A small stepper motor drives a belt along an arm. It hangs shaft-up beside an upright post, and this part carries it.

- Datum: the motor's axis. The belt runs along x; the post's flat face is at y = -21.5.
- Motor below: 42.3 mm square, 22 mm spigot 2 high, M3 threads 4.5 deep on a 31 mm square.
- The post reaches from x = -21 to 6. It is slotted for two M4 screws at x = -10 and 0, which come through from its far side. The slots give 1.25 mm each way along x, to tension the belt.
- The belt runs 20 mm above the part's middle and pulls with up to 60 N.
- The pulley begins 13 mm above the motor's face.
- 250 a year; a dealer must be able to re-tension the belt with one hex key.

The motor hangs from one edge, so that edge needs real thickness for threads. I mill a block of 6061-T6, 42 x 43 x 8 mm. Two M4 holes are tapped into the edge at mid-thickness, with 2 mm of metal above and below. The screws come through the post's slots, so loosening those two with one key frees the motor to slide.

The belt's 60 N acts 21.5 mm from the post, which is 1.3 N m. Over screws 10 mm apart that adds about 130 N to one of them, small against the clamping force of an M4. The belt also runs 20 mm higher, which asks for about 120 N of friction at each screw.

A 22.1 mm bore centres the motor. Four 3.4 mm holes take its screws from above; M3 x 12 through 8 mm leaves 4 mm in the motor's 4.5 mm threads. The tapped hole in line with the motor's axis ends 1.3 mm short of the bore.

CAD program (build123d, mm):

```python
"""Motor plate, drawn where it sits in the product: the motor's axis is at x = 132, y = -3.5, and the motor's face lies on the plate's underside at z = 74."""

from build123d import *

BEAM_W = 25
BELT_X0 = 132
BELT_Y = -3.5
MOTOR_PLATE_Z, MOTOR_PLATE_T, MOTOR_PLATE_W, MOTOR_PLATE_BOLT_X = 74, 8, 42, (122, 132)
NEMA17 = dict(side=42.3, length=40, holes=31, pilot=22, boss=2, shaft=5, reach=24, flat=15, front=8, rear=9, ties=31, rotor=22)
LEAD_IN = {"bore": 0.5, "ream": 0.3}
CLEAR = {2: 2.4, 2.5: 2.9, 3: 3.4, 4: 4.5, 5: 5.5, 6: 6.6}
PITCH = {2: 0.4, 2.5: 0.45, 3: 0.5, 4: 0.7, 5: 0.8, 6: 1, 8: 1.25}
UP = (0, 0, 1)
REAR = (0, 1, 0)


def square(dx, dy, x=0, y=0):
    """The four corners of a hole pattern dx by dy about (x, y)."""
    return [(x + i * dx / 2, y + j * dy / 2) for i in (-1, 1) for j in (-1, 1)]


def drilled(holes):
    """The room of each hole: (mouth, way in, diameter, depth, kind). A blind tapped hole is drilled three pitches deeper; seats and dowel holes get a lead-in."""
    room = []
    for mouth, way, d, depth, kind in holes:
        plane = Plane(mouth, z_dir=way)
        room.append(Solid.make_cylinder(d / 2, depth, plane))
        if lead_in := LEAD_IN.get(kind.split()[0]):
            room.append(Solid.make_cone(d / 2 + lead_in, d / 2, lead_in, plane))
        if kind == "tap":
            core = d - PITCH[d]
            room.append(Solid.make_cylinder(core / 2, depth + 3 * PITCH[d], plane))
    return room


SHUTTLE_MOTOR_HOLES = [((*xy, MOTOR_PLATE_Z), UP, CLEAR[3], MOTOR_PLATE_T, "through") for xy in square(NEMA17["holes"], NEMA17["holes"], BELT_X0, BELT_Y)]
MOTOR_PLATE_TAPS = [((x, -BEAM_W, MOTOR_PLATE_Z + MOTOR_PLATE_T / 2), REAR, 4, 7, "tap") for x in MOTOR_PLATE_BOLT_X]
MOTOR_PLATE_HOLES = SHUTTLE_MOTOR_HOLES + MOTOR_PLATE_TAPS + [((BELT_X0, BELT_Y, MOTOR_PLATE_Z), UP, NEMA17["pilot"] + 0.1, MOTOR_PLATE_T, "bore through")]


def motor_plate_blank():
    with BuildPart() as plate:
        with BuildSketch(Plane.XY.offset(MOTOR_PLATE_Z)), Locations((BELT_X0, BELT_Y)):
            RectangleRounded(MOTOR_PLATE_W, 2 * (BEAM_W + BELT_Y), 3)
        extrude(amount=MOTOR_PLATE_T)
    return plate.part


blank = motor_plate_blank()
holes = MOTOR_PLATE_HOLES

with BuildPart() as piece:
    add(blank)
    add(drilled(holes), mode=Mode.SUBTRACT)

result = piece.part
```
